The door of a small car has a gently curved 3 mm ABS skin that is too limp alone, and this inner panel has to stiffen it against a 200 N push and close on the doorway's seal; three are made a year. In side view from the lower rear corner, forward and up in mm, the door's corners are (0, 0), (580, 0), (580, 335), (355, 845) and (0, 845), rounded 90, the window's are (95, 415), (475, 415), (315, 780) and (95, 780), rounded 70, with the skin cut 16 inside that line, and a latch with a 26 mm nut behind the skin sits at (55, 505). The seal presses 4 to 14 mm in from the door's edge, the doorway's lip reaches 16 mm in and 18 mm below the skin's outer face, and the latch's cam sweeps 32 mm below it.

Two thin sheets held apart are far stiffer than one. I form a 2 mm ABS pan and bond it to the skin round the door's edge and round the window, which makes a closed box. With the sheets' middles 25.5 mm apart, a strip of it is in theory some 350 times as stiff as the 3 mm skin alone. That holds only where the two sheets bend together. Under the window some 530 x 390 mm of skin would otherwise have nothing behind it but a 23 mm gap: a 200 N push in the middle would bend the skin alone, by some 8 mm if I reckon it as a flat disc 390 mm across, held at its rim, with 2200 N/mm² for ABS. So I bond a 440 x 330 mm sheet of rigid PVC foam, 60 kg/m³ and scored to follow the curve, to both skin and pan in the middle of that field. It is 22 mm thick, which leaves 0.5 mm on each side for polyurethane glue, and with the glue it adds some 0.4 kg. Skin and pan then bend together, with a stiffness of 2200 x 3 x 2 / (3 + 2) x 25.5² = 1.72 million N mm, and on the same disc the push bends them by 200 x 195² / (16π x 1.72 million) = 0.09 mm. Shear in the foam, at 20 N/mm² and under a hand 80 mm across, adds 200 x 23 / (2π x 20 x 25.5²) x ln(195 / 40) = 0.09 mm, and the bare border round the foam some 0.1 mm: about 0.3 mm in all.

The pan's inner face lies 28 mm below the skin's outer face, so the latch's cam clears it by 4 mm.

The outer flange starts 2 mm inside the door's edge and is about 20 mm wide. It bonds the panel and also gives the seal a flat face. The pan steps down only 25 mm in from the edge, so it passes the doorway's lip with 8 mm to spare.

Vacuum forming needs 3° of draft on the steps and 4.5 mm radii. The outline and the window are routed afterwards, and a 34 mm hole gives access to the latch's nut.

The model, in CadQuery:

```python
"""Door frame: the inner panel of the car's left door. x to the right, y forward, z up; the origin lies on the floor under the rear axle, midway between the wheels, so the door's lower rear corner is at y = 350, z = 455."""

import math
import cadquery as cq

WIDTH = 990
HEIGHT = 1470
SIDES = (-1, 1)
WALL = 3
BOND = 0.15
INSIDE = WALL + BOND
LINER = 2  # wall of door frame
POD_ROWS = [(330, -72, 1277, 383, 310, 2.25), (460, -72, 1273, 378, 310, 2.3), (600, -70, 1250, 372, 310, 2.5), (750, -66, 1206, 367, 310, 2.6),
            (900, -61, 1143, 363, 310, 2.6), (1050, -53, 1066, 353, 310, 2.6), (1170, -38, 992, 338, 310, 2.6), (1260, -15, 927, 319, 320, 2.6),
            (1350, 28, 846, 291, 340, 2.6), (1410, 78, 772, 259, 360, 2.6), (1445, 135, 702, 207, 380, 2.6), (1463, 205, 625, 140, 395, 2.5), (HEIGHT, 320, 500, 60, 410, 2.4)]
NOSE_FULLNESS, KEEL = 2.4, 1.5  # the keel gives the front shells draft at their seam
LAP = 16
HANDLE_AT = (405, 960)
DOOR = [(350, 455), (930, 455), (930, 790), (705, 1300), (350, 1300)]  # side view
WINDOW = [(445, 870), (825, 870), (665, 1235), (445, 1235)]
DOOR_R = 90
WINDOW_R = 70
FRAME_DEPTH, FRAME_EDGE, FRAME_STEP, WINDOW_STEP, LATCH_ACCESS = 26, -2, -25, 10, 34
LINER_DRAFT, LINER_R = 3, 4.5


def even(rows, count):
    """Rows at even steps, on curves that pass through the given ones and never overshoot them."""
    steps = [math.hypot(b[0] - a[0], b[3] - a[3]) for a, b in zip(rows, rows[1:])]
    rates = [[(v - u) / h for u, v in zip(a, b)] for a, b, h in zip(rows, rows[1:], steps)]
    slopes = [rates[0], *([2 * p * q / (p + q) if p * q > 0 else 0 for p, q in zip(a, b)] for a, b in zip(rates, rates[1:])), rates[-1]]
    out = []
    for i in range(count):
        s, k = i * sum(steps) / (count - 1), 0
        while k < len(steps) - 1 and s > steps[k]:
            s, k = s - steps[k], k + 1
        t, h = s / steps[k], steps[k]
        out.append([(1 + 2 * t) * (1 - t) ** 2 * a + t * (1 - t) ** 2 * h * p + t * t * (3 - 2 * t) * b + t * t * (t - 1) * h * q for a, b, p, q in zip(rows[k], rows[k + 1], slopes[k], slopes[k + 1])])
    return out


def egg(z, rear, front, half, mid, fullness, count=32):
    """Points round a level, egg-shaped section, from the nose on."""
    points = []
    for k in range(count):
        s, c = math.sin(2 * math.pi * k / count), math.cos(2 * math.pi * k / count)
        n, depth = (NOSE_FULLNESS, front - mid) if c > 0 else (fullness, mid - rear)
        r = (abs(s) ** n + abs(c) ** n) ** (-1 / n)
        points.append(cq.Vector(half * r * s, mid + depth * r * c, z))
    return points


def keeled(points):
    """A smooth closed line whose two halves meet at the nose in a faint keel."""
    pace = (points[1] - points[-1]).Length / 2
    keel = math.radians(KEEL)
    tangents = [cq.Vector(pace * math.cos(keel), s * pace * math.sin(keel), 0) for s in SIDES]
    edge = cq.Edge.makeSpline([*points, points[0]], tangents=tangents, parameters=list(range(len(points) + 1)), scale=False)
    return cq.Wire.assembleEdges([edge])


def pod_body(inset=0.0):
    """The pod as a solid, lofted through its rows; inset moves its surface inward."""
    net, sections = [egg(*row) for row in even(POD_ROWS, 24)], []
    for i, row in enumerate(net):
        under, over, points = net[max(i - 1, 0)], net[min(i + 1, len(net) - 1)], []
        for k, point in enumerate(row):
            inward = (row[(k + 1) % len(row)] - row[k - 1]).cross(over[k] - under[k]).normalized()
            if i == 0:
                inward = cq.Vector(inward.x, inward.y, 0.5)
            elif i == len(net) - 1:
                inward = cq.Vector(0, 0, -1)
            points.append(point + inward * inset)
        sections.append(keeled(points))
    return cq.Solid.makeLoft(sections)


def rounded_outline(x, corners, radius, grow=0.0):
    return cq.Workplane("YZ", origin=(x, 0, 0)).polyline(corners).close().offset2D(-radius).offset2D(radius + grow)


def door_outline(grow=0.0, x=0):
    return rounded_outline(x, DOOR, DOOR_R, grow)


def window_outline(grow=0.0, x=0):
    return rounded_outline(x, WINDOW, WINDOW_R, grow)


def largest_skins(body):
    """The pod's skin, the floor of the door's step and the skin left standing at the window."""
    return sorted(body.faces("%BSPLINE").vals(), key=lambda f: f.Area(), reverse=True)[:3]


def lined_cabin(inset=0.0):
    """The cabin, less the drafted step that the door's frame is formed over; inset moves through the liner's wall."""
    outer, reach = -385, 190
    buck = (
        door_outline(FRAME_STEP + inset, outer)
        .extrude(reach, taper=LINER_DRAFT)
        .cut(window_outline(WINDOW_STEP - inset, outer + reach).extrude(-reach, taper=LINER_DRAFT))
        .cut(cq.Workplane(obj=pod_body(FRAME_DEPTH + inset)))
    )
    cabin = cq.Workplane(obj=pod_body(INSIDE + inset)).cut(buck)

    # Hollow edges, round the floor of the step
    _, floor, _ = largest_skins(cabin)
    cabin = cabin.newObject(floor.Edges()).fillet(LINER_R + inset)

    # Ridges, round the door and round the window
    skin, _, island = largest_skins(cabin)
    ridges = [e for e in skin.Edges() if e.Center().x < -100] + island.Edges()
    return cabin.newObject(ridges).fillet(LINER_R - inset)


def latch_drill():
    """The access hole behind the latch, square to the pod's flank."""
    pod = pod_body()
    y, z = HANDLE_AT
    ray = cq.Edge.makeLine(cq.Vector(0, y, z), cq.Vector(-WIDTH, y, z))
    point = min((v.Center() for v in ray.intersect(pod).Vertices()), key=lambda p: p.x)
    normal = max(pod.Faces(), key=lambda f: f.Area()).normalAt(point)
    if normal.x > 0:
        normal = normal * -1
    return cq.Workplane(obj=cq.Solid.makeCylinder(LATCH_ACCESS / 2, 12, point - normal * (FRAME_DEPTH + 8), normal))


def make_door_frame():
    """An inner panel, bonded to the skin round its edge and round the window: the two make a closed box."""
    # Under the window a foam sheet, 440 x 330 x 22, is bonded between skin and panel; it is not drawn
    return (
        door_outline(FRAME_EDGE)
        .extrude(-WIDTH)
        .cut(window_outline(-LAP).extrude(WIDTH, both=True))
        .intersect(lined_cabin())
        .cut(lined_cabin(LINER))
        .cut(latch_drill())
    )


result = make_door_frame()
```
